A motor starter hangs on a 35 mm rail by four feet. Fixed hooks hold the upper lip; this sliding part locks each foot under the lower one.
- Datum: y from the rail's centre line, z forward from 5 mm behind the rail's front face.
- Rail lip: edge at y −17.5, z 4 to 5.
- Tunnel in the foot: 9.7 mm wide, z 1.15 to 5.15 at its mouth, y −37. Above it the room is 12.7 mm wide, z 0 to 5, and ends at y −21.6.
- A 2.5 mm pin crosses the tunnel at y −32.5. On it stands a spring 3 mm across, 13.3 mm free, 2.2 N/mm, which pushes the part up.
- It snaps on when the foot is pressed to the rail.
- A screwdriver from below opens it with 30 N at most. It must then stay open, so that one driver can free all four feet.
- Volume: 80,000 a year, for −5 to 40 °C.

The catch must snap on by itself, hold the foot tight, and stay open when asked. It is moulded in glass-filled nylon, so nose, spring slot and step come out of one tool.

The nose is 12 mm wide and reaches 1.4 mm behind the lip. A ramp on its rear lets the rail push it aside. Its front face slopes 0.25 mm over 1.4 mm, for the spring to wedge it against the lip and take up the play. The catch can drop back 0.35 mm in the tunnel, and a face at z 4.06 behind the lip's edge would then stand 0.3 mm clear of the lip. So the face is 0.4 mm further forward, at z 4.46. Dropped back, it still overlaps the lip by 0.11 mm, and wedges 0.6 mm before the catch reaches its stop. The last 0.8 mm slopes down to z 3.7 at the tip, so that it still slips behind the lip.

Pin and spring share one slot, 3.3 mm wide. The slot's lower end meets the pin and stops the catch when it is off the rail, with the spring at 10.75 mm. On the wedge the spring stands at 10.15 mm and gives 6.9 N, which friction can double to 14 N as the nose is drawn off the lip. Fully open, the spring gives (13.3 − 7.95) × 2.2 = 11.8 N. Both are well below 30 N.

A step 0.8 mm deep in the rear face reaches the tunnel's mouth after 2.5 mm of travel. Pressed towards the panel, it hooks there, with the nose 0.5 mm clear of the rail. Lifting the tail frees it. The tail has an eye of 5.6 x 1.6 mm for the screwdriver.

CAD program (CadQuery, mm):

```python
"""Rail catch. Rail catch with a steep ramp, a nose that wedges behind the rail's lip, and an eye for a screwdriver. Pulled out and
pressed towards the panel, it stays open with its step on the tunnel's mouth, until the tail is lifted"""

import cadquery as cq

DRAFT = 0.5
FOOT = 5
HOOK_TIP = 15.5
LIP_SLOT = 1.3
CATCH_W = 9
CATCH_Z = (1.5, 4.8)
CATCH_PARK = 2.5
CATCH_SHOULDER = -18.8
CATCH_TAIL = -48
CATCH_PIN_Y = -32.5
CATCH_PIN_D = 2.5
CATCH_SEAT = -20.5
BASE_Y = 37


def block(x0, x1, y0, y1, start, end):
    """Extrudes a rectangle that has its full size at start, and narrows towards end."""
    return (
        cq.Workplane("XY", origin=((x0 + x1) / 2, (y0 + y1) / 2, start))
        .rect(x1 - x0, y1 - y0)
        .extrude(end - start, taper=DRAFT)
    )


x, (rear, front), nose, step = CATCH_W / 2, CATCH_Z, FOOT - LIP_SLOT, CATCH_PARK - BASE_Y

# The nose's face allows for the catch's play in the tunnel; its last 0.8 mm leads in behind the lip
hook = (
    cq.Workplane("YZ")
    .polyline([(-17.7, front), (-17.7, nose + 0.8), (-HOOK_TIP - 0.8, nose + 0.55), (-HOOK_TIP, nose), (-HOOK_TIP, nose - 0.5), (-17.8, 0.2), (-15, 0.2), (-15, front)])
    .close()
    .extrude(7, both=True)
)
ramp = (
    cq.Workplane("YZ")
    .polyline([(step, rear), (step, rear + 0.8), (CATCH_SEAT - 1.5, rear)])
    .close()
    .extrude(x, both=True)
)

result = (
    block(-x, x, CATCH_TAIL, CATCH_SHOULDER + 0.5, front, rear)
    .union(block(-x - 1.5, x + 1.5, CATCH_SHOULDER, -HOOK_TIP + 0.2, front, 0.2))
    .cut(hook)
    .cut(block(-1.65, 1.65, CATCH_PIN_Y - CATCH_PIN_D / 2, CATCH_SEAT, rear, front))
    .cut(block(-2.8, 2.8, CATCH_TAIL + 1.4, CATCH_TAIL + 3, rear, front))
    .cut(block(-2.8, 2.8, CATCH_TAIL + 4.6, step - 1.5, rear, front - 1.5))
    .cut(ramp)
)
```
